Cables cross a robot's shoulder in an open channel, which needs a removable cover against coolant mist. Coordinates are from the vertical turning axis, x to the rear. The flat rim lies between two cheeks at y = ±58 mm, but starts only at y = −57, as a strip of raw casting up to 2 mm high stands along that cheek; its rear edge, at about x = 58 beside the cheeks, bows out between them to a 64 mm radius about the axis, and the cover may start at x = −30. The arm's hub hangs about 15 mm above the front of the rim, so no screwdriver reaches it once the cables are in. Two fixed studs stand there at (−23, ±28), with 4 mm shoulders 3 mm high under 7 mm heads. M3 threads lie at (47, ±51). A rubber stop bar, 90 mm wide, sits on the rear edge with M3 screws at (47, ±36), and the arm can press on it with 3.6 kN. A foam seal 1 mm thick when squeezed, with spacers at the screws, goes underneath. Yearly need: 400.

The front can't be screwed, so the cover slides in from behind. Two slots, 4.3 mm wide and open to the front edge, run under the studs' heads. Only the rear is then screwed, through 3.4 mm holes at (47, ±51). Two more such holes let the stop bar's screws through to the casting.

Thickness follows from the studs: 1.9 mm of sheet on 1 mm of squeezed foam makes 2.9 under a 3 mm shoulder, which leaves 0.1 mm. Paint of some 0.06 mm a face uses that up, but no spacer stands at the front, so the foam gives by the missing 0.02 mm: the front slides in and is held down without play. I take DC01 steel, which is cheap and stiff at this thickness. Between the spacers the arm's 3.6 kN bends the sheet down until it rests on the flattened foam and the rim; whether it springs back flat is to be tested.

The outline is 114 mm wide, runs from x = −27, and bows out at the rear with the casting. It is flat, so laser cutting makes the whole shape without a tool. It is then painted against the mist.

CAD program (CadQuery, mm):

```python
"""Shoulder lid."""

import math
import cadquery as cq

CLEARANCE = {2.5: 2.9, 3: 3.4, 4: 4.5, 5: 5.5, 6: 6.6, 8: 9.0}


def both(points):
    """The points and their mirror images."""
    return [q for x, y in points for q in ((x, y), (x, -y))]


SHEET = 1.9
BUTTRESS_TOP = 64
CHEEK_REAR = 57.5
CHEEK_IN = 58
CHANNEL = (-19, 53)
REAR_BUMPER_POINTS = both([(47, 36)])
LID_POINTS = both([(47, 51)])
STUD_POINTS = both([(CHANNEL[0] - 4, 28)])
LID_STUD = ((3, 4.5), (4, 3), (7, 1.8))  # DIN 923: diameter and length of its thread, shoulder and head


def bowed(front, near_side, far_side, corner, hollow=12):
    """A rectangular plate on the shoulder's top, whose rear edge bows out with the buttress."""
    x = CHEEK_REAR + hollow
    y = math.sqrt((BUTTRESS_TOP + hollow) ** 2 - x**2)
    # where the hollows run into the buttress's round
    k = BUTTRESS_TOP / (BUTTRESS_TOP + hollow)
    return (
        cq.Workplane("XY")
        .moveTo(front, near_side)
        .lineTo(CHEEK_REAR, near_side)
        .lineTo(CHEEK_REAR, -y)
        .tangentArcPoint((k * x, -k * y), relative=False)
        .threePointArc((BUTTRESS_TOP, 0), (k * x, k * y))
        .tangentArcPoint((CHEEK_REAR, y), relative=False)
        .lineTo(CHEEK_REAR, far_side)
        .lineTo(front, far_side)
        .close()
        .extrude(SHEET)
        .edges("|Z and (<Y or >Y)")
        .fillet(corner)
    )


lid = bowed(CHANNEL[0] - 8, 1.5 - CHEEK_IN, CHEEK_IN - 0.5, 2)

lid = (
    lid.faces(">Z")
    .workplane(origin=(0, 0, 0))
    .pushPoints(LID_POINTS + REAR_BUMPER_POINTS)
    .hole(CLEARANCE[3])
)

# Open to the front, for the studs.
slot_width = LID_STUD[1][0] - 1 + 0.3 if False else LID_STUD[1][0] + 0.3
result = (
    lid.faces(">Z")
    .workplane(origin=(0, 0, 0))
    .pushPoints([(x - 5, y) for x, y in STUD_POINTS])
    .slot2D(10 + slot_width, slot_width)
    .cutBlind(-SHEET)
)
```
